A landing platform at sea rests on two sloping truss tubes. At its inner end a cross-beam must be held up above each tube. Design the piece between them: two per landing, twelve a year.

Use x outward and z up, in the tube's vertical plane. The tube is 90 mm in diameter; its upper side passes through (2580, 1419) and (2950, 1539). The cross-beam is 60 mm wide, centred at x = 2620, with its underside at z = 1615. A floor plate, 15 mm thick, begins at x = 2660 with its underside at z = 1600 and runs outward. An upright plate crosses at x = 2950.

The beam presses with about 3 kN. The floor plate's inner end should be held too: farther out the plate carries the end of a bridge, 35 kN, and is propped by a lower, steeper pair of tubes, so each upper tube pulls inward on it with about 49 kN. That pull reaches the floor plate through the upright plate and this piece. Salt spray, welded.

The gap is a wedge, 196 mm high at its inner end and 61 mm at the upright plate, so a single upright rib fills it. It is laser-cut from 10 mm S355 and stands in the tube's own plane, so the beam's load reaches the tube without twisting it.

The top is 80 mm long at z = 1615, which gives the 60 mm beam 10 mm either side for weld. At x = 2660 the edge steps down 15 mm. The floor plate drops into that step, butts against it and lies on the rib for 290 mm, so its inner end is held as well.

Stress is small: 3 kN on 60 × 10 mm is 5 MPa. The tube's pull asks for more. If the rib alone passed all 49 kN to the floor plate, over 290 × 10 mm and with a lever of 148 mm from the tube's axis, it would see 57 MPa of bending and tension and 16 MPa of shear, still far below the 355 MPa at which S355 yields. The thickness is there for fillet welds on both faces and for years of rust. On edges broken by only 0.3 mm, paint wouldn't last in salt spray. The upright inner end, which the welds leave bare, is therefore rounded to 2 mm, along both faces and across its top, where 8 mm of flat remain for the beam's weld. The other edges lie under welds and are only deburred; any short length that stays bare beside the beam is ground to the same 2 mm before painting.

The model, in CadQuery:

```python
"""Tail rib, drawn lying flat: x is the brief's x, y is the brief's z, and the thickness runs along the program's z."""

from math import cos, radians, tan
import cadquery as cq


def cosd(angle):
    return cos(radians(angle))


def tand(angle):
    return tan(radians(angle))


EDGE_ROUND = 2  # on the inner end, which the welds leave bare, so that paint lasts in salt spray
SKIN_T = 10
CHORD_D = 90
TRUSS_X, LOW_CHORD_Z, LOW_CHORD_ANGLE, HIGH_CHORD_Z, HIGH_CHORD_ANGLE = 1560, 250, 35, 1040, 18
LANDING_Z = 1600
LANDING_T = 15
HANGER_X = 2950
SWIVEL_OUTLINE = [(2660, -500, 30), (3330, -620, 30), (4060, 0, 300), (3330, 620, 30), (2660, 500, 30)]
TAIL_RIB_X = 2580


def round_inner_end(piece):
    """Rounds the inner end's edges, all but the lowest, which is welded to the tube."""
    return piece.faces("<X").edges("not <Y").fillet(EDGE_ROUND)


def on_chord(high, x, over=1):
    """(x, z) on a chord's upper (1) or lower (-1) side."""
    z, angle = (HIGH_CHORD_Z, HIGH_CHORD_ANGLE) if high else (LOW_CHORD_Z, LOW_CHORD_ANGLE)
    return x, z + (x - TRUSS_X) * tand(angle) + over * CHORD_D / 2 / cosd(angle)


PLATE_X = SWIVEL_OUTLINE[0][0]
TAIL_RIB = [on_chord(True, TAIL_RIB_X), on_chord(True, HANGER_X), (HANGER_X, LANDING_Z), (PLATE_X, LANDING_Z), (PLATE_X, LANDING_Z + LANDING_T), (TAIL_RIB_X, LANDING_Z + LANDING_T)]

rib = cq.Workplane("XY").polyline(TAIL_RIB).close().extrude(SKIN_T)

result = round_inner_end(rib)
```
